Where a tracked robot's drive shaft leaves the hull, a housing must carry its two ball bearings (25 x 47 x 12) and a 30 x 47 x 7 lip seal against mud. Measured outward from the face of an 8 mm side frame with a 56.4 mm hole, the shaft sets the bearings at 2 to 14 and 30 to 42 mm and the seal at 44 to 51 mm; the sprocket begins at 55 mm, and the track pulls on it with up to 610 N at 84 mm. Four M8 screws on an 80 mm circle pass through the frame into the gearbox behind it; ten housings are wanted a year.

The sprocket overhangs the outer bearing's middle by 48 mm, and the bearings are 28 mm apart. The outer one therefore takes 610 × 76 / 28 = 1.66 kN and the inner one 1.05 kN, both light for this size.

Everything is round about one axis, so I turn the housing from 6061 and drill four holes. Bearings and seal share one diameter, 47 mm. Each seat is bored from its own end, up to a land of 41 mm bore that gives both outer rings a shoulder.

A flange 100 mm across and 10 mm thick takes the screws. The body is 62 mm across, so their 13 mm heads clear it by 2.5 mm. A 56 mm spigot, 6 mm long, enters the frame without reaching through it. Its 0.4 mm of play places the housing only to within 0.2 mm of the hole's middle. The shaft, which slides closely into the gearbox's hollow output, does the centring, so the four screws are tightened only once the shaft is in. The outer end stops at 52 mm, 3 mm short of the sprocket.

The part in FreeCAD (millimetres):

```python
"""Drive housing."""

import math
import FreeCAD as App
import Part
from FreeCAD import Vector

UP = Vector(0, 0, 1)
CLEAR = {2: 2.4, 2.2: 2.4, 2.5: 2.9, 2.9: 3.4, 3: 3.4, 4: 4.5, 5: 5.5, 6: 6.6, 8: 9, 10: 11, 12: 12.5}
LEAD_IN = 0.5  # chamfer on seats, spigots and shaft ends
BALL_GRIP = 0.015


def polar(r, angle):
    return r * math.cos(math.radians(angle)), r * math.sin(math.radians(angle))


def ring(d, count, z, start=45):
    return [Vector(*polar(d / 2, start + 360 * k / count), z) for k in range(count)]


HULL_W = 340
DRIVE_BEARING = (25, 32, 47, 12)
FRAME_T, FRAME_X = 8, HULL_W / 2  # side frame
FRAME_OUT = FRAME_X + FRAME_T
HOUSING_FLANGE, HOUSING_FLANGE_T, HOUSING_D, HOUSING_SPIGOT, HOUSING_OUT, HOUSING_CIRCLE = 100, 10, 62, 56, 230, 80
DRIVE_BEARING_XS = (180, 208)


def bore(places, d, depth):
    """Plain holes, to depth below each place."""
    return [Part.makeCylinder(d / 2, depth, p - UP * depth) for p in places]


def turned(*points, lead=LEAD_IN):
    """The half section through points (diameter, z), its square outer corners chamfered."""
    p = [Vector(d / 2, 0, z) for d, z in points]
    sense = math.copysign(1, sum(a.cross(b).y for a, b in zip(p, p[1:] + p[:1])))
    outline = []
    for a, b, c in zip(p[-1:] + p, p, p[1:] + p[:1]):
        back, on = (a - b).normalize(), (c - b).normalize()
        outer = b.x > 0 and sense * on.cross(back).y > 0.99 and min((a - b).Length, (c - b).Length) > 2.3 * lead > 0
        outline += [b + back * lead, b + on * lead] if outer else [b]
    return Part.Face(Part.makePolygon(outline + outline[:1]))


seat_d, width = DRIVE_BEARING[2] - BALL_GRIP, DRIVE_BEARING[3]
near, far = DRIVE_BEARING_XS[0] + width - FRAME_OUT, DRIVE_BEARING_XS[1] - FRAME_OUT
low, high = 2 - FRAME_T, HOUSING_OUT - FRAME_OUT
section = turned((seat_d, low), (HOUSING_SPIGOT, low), (HOUSING_SPIGOT, 0), (HOUSING_FLANGE, 0), (HOUSING_FLANGE, HOUSING_FLANGE_T), (HOUSING_D, HOUSING_FLANGE_T), (HOUSING_D, high),
                 (seat_d, high), (seat_d, far), (seat_d - 6, far), (seat_d - 6, near), (seat_d, near))
housing = section.revolve(Vector(0, 0, 0), UP, 360)
housing = housing.cut(bore(ring(HOUSING_CIRCLE, 4, HOUSING_FLANGE_T), CLEAR[8], HOUSING_FLANGE_T))

result = housing
Part.show(result)
```
